Design the fixed base under a welding robot's vertical axis, 300 a year. Measured from the middle of its underside, it carries a reducer's output face 83 mm up (168 mm pilot, eight M12 on a 130 mm circle, a 10 mm pin 65 mm to the front, an outlet for spent grease 65 mm to the left), with a 47 mm cable tube up through the middle and the tube's 80 mm flange beneath (four M5 on 64 mm); it bolts down by four M16 on a 360 mm square, with 8 mm pins at (184, 144) and (−184, −144). A connector plate of 386 × 126 mm stands 340 mm to the rear, centred 86 mm up, a stop block sits 295 mm to the rear and 167 mm up on two M12 80 mm apart, a 396 mm round cover, with eight 10 mm drain holes on a 210 mm circle, shuts the underside, and the turret's rim turns 189 mm up. It takes 3.5 kN m of tilt and 22 kN sideways at the stop, sheds water and keeps the connectors dry.

Drum, foot and connector box in one piece call for a casting, and at this number for a sand casting. Weight does no harm here, so I choose grey iron, which casts and mills easily.

The reducer sits on a boss 20 mm thick. From there a deck of 14 mm rises to the drum wall as a cone 10 mm thick, so tilt runs along the cone instead of bending a flat floor. The drum is 416 mm across and ends 186 mm up, 3 mm under the turret's rim.

The foot is 420 mm square and 20 mm thick. Shallow reliefs across its underside leave four corner pads, so a high middle can't make it rock. Eight drains of 8 mm empty the deck's gutter. The drum wall closes off the connector box, except for one 39 mm hole through a 20 mm boss, where a rubber plug can seal the cables. Two ribs on the box's roof carry the stop block.

CAD program (CadQuery, mm):

```python
"""Base."""

import math
import cadquery as cq

DRAFT = 1.5  # degrees, on cast faces
LEAD = 0.5  # lead-in chamfer of seats and spigots
STOCK = 3  # on the faces of castings that are machined
MARK_DEPTH, MARK_CUTTER = 2, 4  # the notches on both sides of a joint that line up at its zero

METRIC = {
    4: dict(pitch=0.7, core=3.3, clear=4.5),
    5: dict(pitch=0.8, core=4.2, clear=5.5),
    12: dict(pitch=1.75, core=10.2, clear=13.5),
    16: dict(pitch=2, core=14, clear=18),
}


def polar(r, degrees):
    return r * math.cos(math.radians(degrees)), r * math.sin(math.radians(degrees))


def circle_of(pcd, count, start=0):
    return [polar(pcd / 2, start + 360 * k / count) for k in range(count)]


def corners(dx, dy):
    return [(u * dx / 2, v * dy / 2) for u, v in ((1, 1), (-1, 1), (-1, -1), (1, -1))]


def right(x, y=0, z=0):
    """A plane that faces +x; its axes are y and z."""
    return cq.Plane(origin=(x, y, z), xDir=(0, 1, 0), normal=(1, 0, 0))


def left(x, y=0, z=0):
    """A plane that faces -x; its axes are -y and z."""
    return cq.Plane(origin=(x, y, z), xDir=(0, -1, 0), normal=(-1, 0, 0))


def front(y, x=0, z=0):
    """A plane that faces -y; its axes are x and z."""
    return cq.Plane(origin=(x, y, z), xDir=(1, 0, 0), normal=(0, -1, 0))


def rear(y, x=0, z=0):
    """A plane that faces +y; its axes are x and -z."""
    return cq.Plane(origin=(x, y, z), xDir=(1, 0, 0), normal=(0, 1, 0))


def above(z, x=0, y=0):
    return cq.Plane(origin=(x, y, z), xDir=(1, 0, 0), normal=(0, 0, 1))


def below(z, x=0, y=0):
    """A plane that faces -z; its axes are x and -y."""
    return cq.Plane(origin=(x, y, z), xDir=(1, 0, 0), normal=(0, 0, -1))


def outline(*points):
    """A sketch through (x, y) corners; a third number rounds that corner."""
    sketch = cq.Sketch().face(cq.Wire.makePolygon([cq.Vector(p[0], p[1], 0) for p in points], close=True))
    for p in points:
        if len(p) > 2:
            sketch = sketch.vertices(cq.selectors.NearestToPointSelector((p[0], p[1], 0))).fillet(p[2]).reset()
    return sketch


def oblong(a, b, r):
    """A rectangle between two corners."""
    return outline((a[0], a[1], r), (b[0], a[1], r), (b[0], b[1], r), (a[0], b[1], r))


def disc(d):
    return cq.Sketch().circle(d / 2)


def turned_about(*profile):
    """A solid of revolution about z, from (radius, height) corners; a third number rounds that corner."""
    return cq.Workplane("XZ").placeSketch(outline(*profile)).revolve(360, (0, 0, 0), (0, 1, 0))


def drafted(sketch, plane, height, draft=DRAFT):
    """A sketch drawn out along the plane's normal with draft."""
    return cq.Workplane(plane).placeSketch(sketch).extrude(height, taper=draft)


def drilled(plane, points, d, depth):
    """Round holes of one size, sunk from the plane."""
    return cq.Workplane(plane).pushPoints(points).circle(d / 2).extrude(-depth)


def tapped(plane, points, m, thread):
    """Blind threads, drilled three pitches deeper."""
    core = drilled(plane, points, METRIC[m]["core"], thread + 3 * METRIC[m]["pitch"])
    return drilled(plane, points, m, thread).union(core)


def faced(plane, a, b, cutter):
    """The face that a cutter sweeps whose centre stays between two corners."""
    r = cutter / 2
    return drafted(oblong((a[0] - r, a[1] - r), (b[0] + r, b[1] + r), r), plane, STOCK + 2, 0)


J1_OUT, J1_OUT_Z, J1_OUT_PCD = 168, 58, 130
J1_DOWEL_D, J1_DOWEL_LENGTH = 10, 20
SLEEVE_BORE = 47
FOOT_BOLTS = corners(360, 360)
DOWELS, FOOT_DOWEL_D = corners(288, 368) + corners(368, 288), 8
FOOT, FOOT_T, FOOT_CORNER, FOOT_RELIEF, RELIEF_DEPTH = 420, 20, 12, 190, 3
DRUM_R, DRUM_TOP, DRUM_WALL = 208, 186, 6
BOX_W, BOX_FRONT, BOX_REAR, BOX_TOP, BOX_WALL, NECK_W = 396, 240, 340, 152, 6, 270
J1_SEAT = 141  # the turret's face on the reducer
DECK, DECK_T, DECK_BOSS, DECK_UNDER, BOSS_R = 78, 14, J1_SEAT - J1_OUT_Z + 3, 63, 96
GUTTER_R, DECK_RIM, CONE_T = 112, 150, 10  # the deck rises from its gutter to the drum as a cone, which takes the arm's tilt in its plane
BOX_MID, BOX_MOUTH = (FOOT_T + BOX_TOP) / 2, (340, 92)
BULKHEAD_Z, BULKHEAD_FROM, BULKHEAD_T, BULKHEAD_HOLE, BULKHEAD_BOSS = 72, 198, 20, 39, 56  # the drum's wall shuts the connector box
STOP_Y, STOP_PAD, STOP_RIB, STOP_HOLES = 295, 167, 28, [(-40, 0), (40, 0)]
TUBE_HOLES = circle_of(64, 4, 45)
DRAINS = circle_of(210, 8, 22.5)  # they lead water out under the foot
OUTLET_X, OUTLET_Z, OUTLET_WALL = -205, 60, 18  # spent grease of J1 is piped to a plug in the drum's left side
PLATE_HOLES = corners(366, 110) + [(0, 55), (0, -55)]
WASHER_SEAT = FOOT_T - 1
PAN_D = 396
PAN_Z = 7
PAN_HOLES = circle_of(382, 6)
PAN_BOSS, PAN_BOSS_H = ((183, -9), (205, 9)), 18
BASE_EARTH, EARTH_TAB = (158, BOX_REAR - 12, BOX_MID), 18  # a tab of the casting in the box's mouth, faced and left bare


def base_skin():
    slope = math.tan(math.radians(DRAFT))
    top = DRUM_R - slope * (DRUM_TOP - FOOT_T)
    foot = cq.Sketch().rect(FOOT, FOOT).vertices().chamfer(FOOT_CORNER).reset()
    drum = turned_about((0, FOOT_T - 1), (DRUM_R + 14, FOOT_T - 1), (DRUM_R + 14, FOOT_T), (DRUM_R, FOOT_T, 10),
                        (top, DRUM_TOP), (0, DRUM_TOP))
    half = [(NECK_W / 2, 120), (NECK_W / 2, BOX_FRONT, 4), (BOX_W / 2, BOX_FRONT, 10), (BOX_W / 2, BOX_REAR + 12)]
    box = (
        drafted(outline(*half, *[(-x, *rest) for x, *rest in half[::-1]]), above(FOOT_T), BOX_TOP - FOOT_T)
        .faces(">Z").edges().fillet(4)
        .cut(cq.Workplane(rear(BOX_REAR + STOCK)).rect(2 * FOOT, 2 * FOOT).extrude(FOOT))
    )
    skin = (
        drum.intersect(drafted(foot, above(FOOT_T), DRUM_TOP, 1.2))
        .union(drafted(foot, below(FOOT_T), FOOT_T + STOCK, 2))
        .union(box)
    )
    for x, _ in STOP_HOLES:
        rib = oblong((x - STOP_RIB / 2, BOX_FRONT + 4), (x + STOP_RIB / 2, BOX_REAR - 6), 8)
        skin = skin.union(drafted(rib, above(BOX_TOP - 2), STOP_PAD + STOCK - BOX_TOP + 2, 3))
    skin = skin.cut(turned_about((0, DECK_BOSS + STOCK), (BOSS_R, DECK_BOSS + STOCK), (BOSS_R + 2, DECK, 3), (GUTTER_R, DECK, 6),
                                 (top - DRUM_WALL - slope * (DRUM_TOP - DECK_RIM), DECK_RIM, 12),
                                 (top - DRUM_WALL, DRUM_TOP + 1), (0, DRUM_TOP + 1)))
    relief = [(-FOOT_RELIEF / 2 - 5, -STOCK - 1), (FOOT_RELIEF / 2 + 5, -STOCK - 1),
              (FOOT_RELIEF / 2, RELIEF_DEPTH), (-FOOT_RELIEF / 2, RELIEF_DEPTH)]
    for plane in (front(0), right(0)):
        skin = skin.cut(cq.Workplane(plane).polyline(relief).close().extrude(FOOT, both=True))
    return skin


def base_room():
    """Under the deck, and behind the bulkhead the neck and the connector box."""
    inner, under, (mouth_w, mouth_h) = DRUM_R - DRUM_WALL - 1, DECK - DECK_T, BOX_MOUTH
    low, high = FOOT_T + BOX_WALL, BOX_TOP - BOX_WALL
    rise = math.atan2(DECK_RIM - DECK, inner - 4 - GUTTER_R)
    drop = CONE_T / math.cos(rise)
    room = (
        drafted(oblong((9 - NECK_W / 2, low), (NECK_W / 2 - 9, high - 16), 5), front(BOX_FRONT + 20), BOX_FRONT - 130, 0)
        .cut(cq.Workplane("XY").circle(DRUM_R - 1).extrude(DRUM_TOP))
        .cut(drafted(disc(BULKHEAD_BOSS), rear(BULKHEAD_FROM, z=BULKHEAD_Z), BULKHEAD_T, 3))
        .union(turned_about((0, -STOCK - 1), (inner, -STOCK - 1), (inner - 4, DECK_RIM - drop, 6),
                            (GUTTER_R + (drop - DECK_T) / math.tan(rise) + 2, under, 10), (BOSS_R - 6, under),
                            (BOSS_R - 18, DECK_UNDER - STOCK), (0, DECK_UNDER - STOCK)))
        .cut(drafted(disc(20), right(OUTLET_X, z=OUTLET_Z), OUTLET_WALL, 3))
        .union(drafted(disc(BULKHEAD_HOLE - 2 * STOCK), rear(BULKHEAD_FROM - 4, z=BULKHEAD_Z), BULKHEAD_T + 8, 0))
        .union(drafted(oblong((9 - BOX_W / 2, low), (BOX_W / 2 - 9, high), 5), front(BOX_REAR - 14), BOX_REAR - BOX_FRONT - 23, 0))
    )
    for x, _ in STOP_HOLES:
        room = room.cut(drafted(disc(STOP_RIB), below(high + 1, x, STOP_Y), 13, 5))
    x, y, z = BASE_EARTH
    room = (
        room
        .union(drafted(oblong((-mouth_w / 2, BOX_MID - mouth_h / 2), (mouth_w / 2, BOX_MID + mouth_h / 2), 10),
                       front(BOX_REAR + STOCK + 1), 24, 0))
        .union(turned_about((0, 0), (15, 0), (13, DECK_BOSS + STOCK + 1), (0, DECK_BOSS + STOCK + 1)))
        .cut(drafted(oblong((x - EARTH_TAB / 2, z - EARTH_TAB / 2), (BOX_W / 2, z + EARTH_TAB / 2), 4),
                     front(y + STOCK), STOCK + EARTH_TAB))
    )
    pan_boss = drafted(oblong(*PAN_BOSS, 5), above(PAN_Z - STOCK + 0.5), PAN_BOSS_H, 3)
    for k in range(len(PAN_HOLES)):
        room = room.cut(pan_boss.rotate((0, 0, 0), (0, 0, 1), 360 * k / len(PAN_HOLES)))
    return room


part = base_skin().cut(base_room())

# drains
part = part.cut(drilled(above(DECK), DRAINS, 8, DECK_T))

# underside
deck_through = DECK_BOSS - DECK_UNDER + STOCK
part = (
    part
    # foot
    .cut(faced(below(0), (-FOOT / 2, -FOOT / 2), (FOOT / 2, FOOT / 2), 80))
    # under the deck
    .cut(drilled(below(DECK_UNDER - STOCK - 2), [(0, 0)], 156, STOCK + 2))
    # carrier screws
    .cut(drilled(below(DECK_UNDER), circle_of(J1_OUT_PCD, 8, 22.5), METRIC[12]["clear"], deck_through))
    # grease outlet
    .cut(drilled(below(DECK_UNDER), [(-J1_OUT_PCD / 2, 0)], 6, deck_through))
    # centre tube
    .cut(tapped(below(DECK_UNDER), TUBE_HOLES, 5, 11))
    # foot bolts and dowels
    .cut(drilled(below(0), FOOT_BOLTS, METRIC[16]["clear"], FOOT_T))
    .cut(drilled(below(0), DOWELS, FOOT_DOWEL_D, FOOT_T + 2))
    # bottom cover
    .cut(drilled(below(0), [(0, 0)], PAN_D + 2, PAN_Z))
    .cut(tapped(below(PAN_Z), PAN_HOLES, 4, 9))
)

# top
pilot_r, pilot_z = J1_OUT / 2, DECK_BOSS - 3
part = (
    part
    # deck boss
    .cut(drilled(above(DECK_BOSS + STOCK + 2), [(0, 0)], 2 * BOSS_R + 8, STOCK + 2))
    # carrier pilot, an H7 bore with a lead-in
    .cut(turned_about((0, pilot_z), (pilot_r, pilot_z), (pilot_r, DECK_BOSS - LEAD), (pilot_r + LEAD, DECK_BOSS), (0, DECK_BOSS)))
    # centre tube
    .cut(drilled(above(pilot_z), [(0, 0)], SLEEVE_BORE + 1.5, DECK_BOSS - DECK_UNDER - 2))
    # dowel
    .cut(drilled(above(pilot_z), [(0, -J1_OUT_PCD / 2)], J1_DOWEL_D, J1_DOWEL_LENGTH / 2 + 1))
    # zero mark
    .cut(faced(above(DRUM_TOP - MARK_DEPTH), (2 - DRUM_R, -1), (13 - DRUM_R, 1), MARK_CUTTER))
    # washer seats
    .cut(drilled(above(WASHER_SEAT + 2), FOOT_BOLTS, 32, 2))
)
# stop pads and stop block
for x, _ in STOP_HOLES:
    part = part.cut(faced(above(STOP_PAD), (x - 8, BOX_FRONT + 4), (x + 8, BOX_REAR - 6), 20))
part = part.cut(tapped(above(STOP_PAD), [(x, STOP_Y) for x, _ in STOP_HOLES], 12, 24))

# rear
earth_face = rear(BASE_EARTH[1], z=BOX_MID)
part = (
    part
    # connector face and plate
    .cut(faced(rear(BOX_REAR, z=BOX_MID), (-BOX_W / 2, -40), (BOX_W / 2, 40), 80))
    .cut(tapped(rear(BOX_REAR, z=BOX_MID), PLATE_HOLES, 5, 9))
    # trunk clamp
    .cut(drilled(rear(BULKHEAD_FROM + BULKHEAD_T, z=BULKHEAD_Z), [(0, 0)], BULKHEAD_HOLE, BULKHEAD_T + 4))
    # earth tab
    .cut(faced(earth_face, (BASE_EARTH[0] - 8, -6), (BASE_EARTH[0] + 4, 6), 10))
    .cut(tapped(earth_face, [(BASE_EARTH[0], 0)], 5, 11))
)

# left: plug seat and grease outlet
part = (
    part
    .cut(drilled(left(OUTLET_X - 3, z=OUTLET_Z), [(0, 0)], 14, 3))
    .cut(drilled(left(OUTLET_X, z=OUTLET_Z), [(0, 0)], 6, OUTLET_WALL))
)

result = part
```
